A robot vacuum's dock sucks dust from the robot's rear, along its base and up one end. This piece encloses that path inside the base.

Datum: dock centre on the floor; robot towards −y.
- Inlet centred on x 0, z 40. A seal flange, 82 × 32 mm and 2.4 thick, lies on the front panel's inner face and must be pinched to 1.9. That face is at y −73.7 at z 40 and leans outwards (towards −y) by 1.2° as it rises.
- Base floor at z 3.7, ramping up from x 31 to z 10.2 at x 37 and beyond. Locating ribs, 2 high, have faces at y ±22.1 (x 100) and x ±21.1 (y −31).
- Outlet at (147.5, 0), under a plate at z 170 with a 25 × 37 oblong hole, long in y. Free shaft there: x 132.7 to 163.7, y ±27.3.
- A circuit board hangs at y −52, down to z 59.
- No passage under 616 mm².
- 17 kPa vacuum; dust and hair.
- 60,000 a year.

The duct has no floor of its own: the base closes it. Channel and riser can then be cored from below in one pull, and only the mouth needs a slide. It is moulded in ABS with walls of about 2 mm and bonded down between the ribs.

The mouth is a funnel 84 mm wide and 53 high, which passes under the circuit board and narrows to a channel 37 high. Over the raised floor the channel is about 40 × 29 mm inside. Its outer corner is swept round, so hair has no pocket to settle in.

The duct's front face follows the panel, so that the mouth's seal is pinched all round. With plain draft the face would lean back 0.6° while the panel leans out 1.2°: the gap between them would grow from 1.8 mm at the flange's foot to 2.8 mm at its top, and above z 44 the 2.4 mm flange would be loose and leak. So the face is built out above z 28 to keep the gap at 1.9 mm; below that it is 1.8 to 1.9 mm. This adds 0.9 mm at z 56, where the front wall is 2.9 mm thick, and the mouth's slide forms it.

The riser's bore narrows upwards with its draft, to 24.4 × 36.4 mm at the top. That is 760 mm², still above the 616 asked for.

At 17 kPa the flat roof, 40 mm across, sees 0.017 × 40² / 8 ÷ (2² / 6) = 5 MPa. The riser butts against the plate without a seal, so leakage there is to be measured.

The part in CadQuery (millimetres):

```python
"""Plinth duct."""

from math import cos, radians, sin, tan
import cadquery as cq

WALL, SKIN, DRAFT = 2, 2.7, 0.6  # inner wall, the dock's outer wall, degrees
LEAN = tan(radians(DRAFT))
COVE = WALL / 2
PORT_Z = 40
DOCK_D = 151.6
PLINTH_Z = 110
SEAM_Z = 303
PLINTH_TAPER = 1.2
UPSTAND_Z = 172
MOUTH_W = 76
MOUTH_H = 26
BASE_Z = 1
FLOOR_Z = BASE_Z + SKIN
RISER_X, RISER_D, RISER_L, CHANNEL_Z = 147.5, 32, 44, 41  # the dirt's way is nowhere smaller than the robot's port
HATCH_X = (48, 152)
HATCH_Z = 7.5


def polar(r, angle, about=(0, 0)):
    return about[0] + r * cos(radians(angle)), about[1] + r * sin(radians(angle))


def dock_y(z, depth=0):
    """Half the dock's depth at a height, that deep under its face."""
    return DOCK_D / 2 + LEAN * (SEAM_Z - max(z, PLINTH_Z)) - tan(radians(PLINTH_TAPER)) * max(PLINTH_Z - z, 0) - depth


def riser(z, grow=0):
    return (
        cq.Workplane("XY", origin=(RISER_X, 0, z))
        .slot2D(RISER_L + 2 * grow, RISER_D + 2 * grow, 90)
    )


def platform():
    """The base's raised floor and its ramp; the duct's foot is cut to fit them."""
    top, x = HATCH_Z + SKIN, HATCH_X[0] - 11
    return (
        cq.Workplane("XZ")
        .polyline([(x - 6, FLOOR_Z - 1), (x - 6, FLOOR_Z), (x, top), (180, top), (180, FLOOR_Z - 1)])
        .close()
        .extrude(34, both=True)
    )


PANEL_BACK = dock_y(PORT_Z, SKIN)

face, r, bend = 1.9 - PANEL_BACK, RISER_L / 2, RISER_D / 2
end = RISER_X + bend


def plan(less):
    return (
        cq.Workplane("XY", origin=(0, 0, FLOOR_Z))
        .moveTo(-21 + less, -50)
        .lineTo(21 - less, -50)
        .lineTo(21 - less, less - r)
        .lineTo(RISER_X, less - r)
        .threePointArc(polar(bend - less, -45, (RISER_X, bend - r)), (end - less, bend - r))
        .lineTo(end - less, r - bend)
        .threePointArc(polar(bend - less, 45, (RISER_X, r - bend)), (RISER_X, r - less))
        .lineTo(4, r - less)
        .threePointArc(polar(25 - less, 135, (4, r - 25)), (-21 + less, r - 25))
        .close()
    )


def funnel(less):
    return (
        cq.Workplane("XY", origin=(0, 0, FLOOR_Z))
        .polyline([
            (-42 + less, face + less), (42 - less, face + less), (42 - less, face + 10 - less / 2),
            (23 - less, -40 - less), (-23 + less, -40 - less), (-42 + less, face + 10 - less / 2),
        ])
        .close()
    )


channel_h = CHANNEL_Z - FLOOR_Z
funnel_h = PORT_Z + 17 - FLOOR_Z

duct = (
    plan(0).extrude(channel_h, taper=DRAFT)
    .union(funnel(0).extrude(funnel_h, taper=DRAFT))
    # the inside corner between the channel's roof and the funnel's back
    .edges(cq.selectors.NearestToPointSelector((0, -40 - LEAN * channel_h, CHANNEL_Z)))
    .fillet(COVE)
)
duct = duct.union(riser(CHANNEL_Z, -0.5).extrude(UPSTAND_Z - WALL - CHANNEL_Z, taper=DRAFT))

# the rooms inside, rounded but for their open mouths at the floor
channel_room = (
    plan(WALL).extrude(channel_h - WALL, taper=DRAFT)
    .faces(">Z or <Y").edges("not <Z").fillet(COVE)
)
funnel_room = funnel(WALL).extrude(funnel_h - WALL, taper=DRAFT).edges("not <Z").fillet(COVE)
duct = duct.cut(channel_room).cut(funnel_room)

riser_z = CHANNEL_Z - WALL - 2 * COVE
duct = duct.cut(riser(riser_z, -2.4).extrude(UPSTAND_Z - WALL - riser_z, taper=DRAFT))
duct = duct.cut(platform())


# above z 28 the front is built out to follow the panel's lean, so that the seal's flange is pinched up to its top
def land(z):
    return 1.9 - dock_y(z, SKIN)


lean = (
    cq.Workplane("YZ")
    .polyline([(land(20), 20), (land(60), 60), (-60, 60), (-60, 20)])
    .close()
    .extrude(50, both=True)
)
front = (
    cq.Workplane("XY", origin=(0, face, FLOOR_Z))
    .rect(84, 2 * WALL)
    .extrude(funnel_h, taper=DRAFT)
    .intersect(lean)
)
duct = duct.union(front)

port = (
    cq.Workplane("XZ", origin=(0, face - 1, PORT_Z))
    .slot2D(MOUTH_W - 5, MOUTH_H - 5)
    .extrude(-4)
)
result = duct.cut(port)
```
